- One of two level rails on which a drone's liquid tank lies, between a front and a rear leg.
- Datum: the rail's middle. The leg axes are 160 mm either way.
- A clamp on each leg takes the rail's end in a 16.25 mm round socket, from its mouth at 118 mm to its floor at 143.8 mm from the middle.
- An M3 bolt crosses each socket level, 127 mm from the middle.
- The tank bears on the top over the middle 184 mm. Allow 320 N per rail, with the full tank and the spreader that hangs from it at 2 g, and pressed down by pads.
- Every gram counts against payload. Spray and fertiliser reach it.
- 600 a year.

The sockets ask for a 16 mm round. What remains open is how much metal to put in it. A solid bar would weigh more than four times as much as a tube with a 1 mm wall, so I check whether the tube is enough.

The free span between socket mouths is 236 mm. With 320 N spread over the middle 184 mm, the moment is 160 x (118 - 46) = 11,500 N mm. A 16 x 14 mm tube has a modulus of 166 mm³, so the stress is 69 MPa, about a quarter of 6061-T6's yield.

So the rail is stock tube, sawn to 287 mm and drilled, with no bending or welding. That length leaves 0.3 mm at each socket floor, so the legs' spacing is not forced by the saw cut. The 3.4 mm bolt holes lie inside the sockets, where bending is small.

The model, in CadQuery:

```python
"""Side rail."""

import cadquery as cq

CLEAR = {3: 3.4}  # ISO 273, medium, for M3
LEG_Y = 160
RAIL_D = 16
RAIL_WALL = 1
RAIL_END = 16.5
RAIL_BOLT = 33

half_span = LEG_Y

result = (
    cq.Workplane("YZ")
    .circle(RAIL_D / 2)
    .circle(RAIL_D / 2 - RAIL_WALL)
    .extrude(half_span - RAIL_END, both=True)
)
bolts = (
    cq.Workplane("XZ")
    .pushPoints([(RAIL_BOLT - half_span, 0), (half_span - RAIL_BOLT, 0)])
    .circle(CLEAR[3] / 2)
    .extrude(RAIL_D, both=True)
)
result = result.cut(bolts)
```
